- Landing leg of a drone, for the front left and rear right corners. It runs from a skid up to the frame.
- Datum: lower end; x along the skid toward the aircraft's near end, y up in the leg's plane.
- Lower end: slips over a 22.1 mm spigot, 28 mm long. An M4 screw enters from above at x 12.
- Upper end: centre at x -45.3, y 456.4, in a 25.5 mm socket that leans 20 degrees back from y.
- A level M5 bolt crosses the leg 19.5 mm from that end, 29.6 degrees off square to the leg's plane. Its outer end is turned toward the aircraft's middle.
- A clamp for 25.4 mm grips the upper straight.
- Foot: soft, on the lowest outer part, which must run out beyond x 90.
- Load: 960 N upward at the foot, 102 N m at the socket.
- Wet grass, stones. 600 a year.

Skid and socket fix the two ends, and the foot asks the leg to run outward before it turns back up. One bent tube does all this without a joint at the place that hits the ground.

The tube is 6061-T6, 25.4 mm with a 1.6 mm wall, so its 22.2 mm bore slips over the spigot. The landing gives 102 N m / 670 mm³ = 152 MPa at the socket, well below a yield near 275.

From the lower end it runs 38 mm straight, then turns 110 degrees at a radius of 58 mm, and then runs 403 mm straight to the socket. The radius is 2.3 times the diameter, so the wall can be bent with a mandrel without folding. That is done in the softer T4 temper, and the leg is then aged to T6, which would crack in so tight a bend.

Both ends have 0.5 mm chamfers outside; the upper one leads the tube into its socket. The 5.2 mm cross hole is drilled after bending, since its angle is measured from the bend's plane. That angle is what gives the leg its hand.

The part in build123d (millimetres):

```python
"""Leg B."""

from functools import cache
from math import cos, radians, sin
from build123d import *

ROLL = 20
ARMS = {"FL": (-45, ROLL, 1, 1, -1), "RL": (45, 180 + ROLL, -1, 1, 1), "RR": (135, -ROLL, 1, -1, 1), "FR": (225, 180 - ROLL, -1, -1, -1)}
CLEAR = {3: 3.4, 4: 4.5, 5: 5.5, 6: 6.6, 8: 8.4}
SKID_X, SKID_Z, LEG_LEAN, LEG_SPLAY, LEG_D, LEG_WALL, LEG_BEND = 245, 20, 11, 20, 25.4, 1.6, 58
JOINER_Y = 210
COLLAR_L = 22
BEND_Y = 259
JOINER_SCREW = 12
LEG_TOP_Z = 468
LEG_BOLT_Z = 450
LEG_CUP_W = 35
LEG_LEAD_IN = 0.5
LEG_RUN = BEND_Y - JOINER_Y - COLLAR_L / 2
UP = (0, 0, 1)
NORTH = (0, 1, 0)
UNDER = (Align.CENTER, Align.CENTER, Align.MAX)


def at(point, out=UP):
    """A hole's mouth or a screw's seat; z points out of the work."""
    return Location(Plane(tuple(point), z_dir=tuple(out)))


def polar(r, angle):
    return r * cos(radians(angle)), r * sin(radians(angle))


def drill(mouths, d, depth):
    with Locations(*mouths):
        Cylinder(d / 2, depth, align=UNDER, mode=Mode.SUBTRACT)


def spot(place, x=0, y=0, z=0):
    return (place * Pos(x, y, z)).position


def way(place, x=0, y=0, z=0):
    return (spot(place, x, y, z) - place.position).normalized()


def leg_place(sx, sy):
    """At the leg's lower end: x along the skid, y up in the plane of the legs."""
    along, up = Vector(0, sy, 0), Vector(-sx * sin(radians(LEG_LEAN)), 0, cos(radians(LEG_LEAN)))
    return Location(Plane((sx * SKID_X, sy * (JOINER_Y + COLLAR_L / 2), SKID_Z), along, along.cross(up)))


LEG = {n: leg_place(*a[3:]) for n, a in ARMS.items()}
LEG_KNEE = Vector(LEG_RUN, LEG_BEND) + Vector(*polar(LEG_BEND, LEG_SPLAY))
LEG_WAY = Vector(*polar(1, 90 + LEG_SPLAY))


def leg_length(z):
    """From the end of the bend up to that height."""
    return ((z - SKID_Z) / cos(radians(LEG_LEAN)) - LEG_KNEE.Y) / LEG_WAY.Y


def on_leg(name, z):
    return spot(LEG[name], *(LEG_KNEE + LEG_WAY * leg_length(z)))


def leg_axis(name):
    return way(LEG[name], *LEG_WAY)


def leg_bolt(name):
    side = leg_axis(name).cross(Vector(UP)).normalized()
    side *= 1 if side.X * ARMS[name][3] > 0 else -1
    return at(on_leg(name, LEG_BOLT_Z) + side * (LEG_CUP_W / 2), side)


def leg_tube(d, wall, start, end):
    """A tube round the leg's bend, from start on the lower straight to end on the upper one."""
    with BuildPart() as tube:
        with BuildLine() as path:
            Line((start, 0), (LEG_RUN, 0))
            CenterArc((LEG_RUN, LEG_BEND), LEG_BEND, -90, 90 + LEG_SPLAY)
            Line(LEG_KNEE, LEG_KNEE + LEG_WAY * end)
        with BuildSketch(Plane.YZ.offset(start)):
            Circle(d / 2)
            if wall < d / 2:
                Circle(d / 2 - wall, mode=Mode.SUBTRACT)
        sweep(path=path.line)
    return tube.part


LEG_BOLT_HOLE, LEG_JOINER_HOLE = 5.2, at((JOINER_SCREW, LEG_D / 2, 0), NORTH)


@cache
def make_leg_a():
    """Rear left and front right."""
    with BuildPart() as leg:
        add(leg_tube(LEG_D, LEG_WALL, 0, leg_length(LEG_TOP_Z)))
        chamfer([edge for end in leg.faces().filter_by(GeomType.PLANE) for edge in end.outer_wire().edges()], LEG_LEAD_IN)
        drill([LEG["RL"].inverse() * leg_bolt("RL")], LEG_BOLT_HOLE, LEG_CUP_W)
        drill([LEG_JOINER_HOLE], CLEAR[4], 5)
    return leg.part


part = make_leg_a()
plane = Plane.XY

with BuildPart() as mirrored:
    add(part)
    mirror(about=plane, mode=Mode.REPLACE)

result = mirrored.part
```
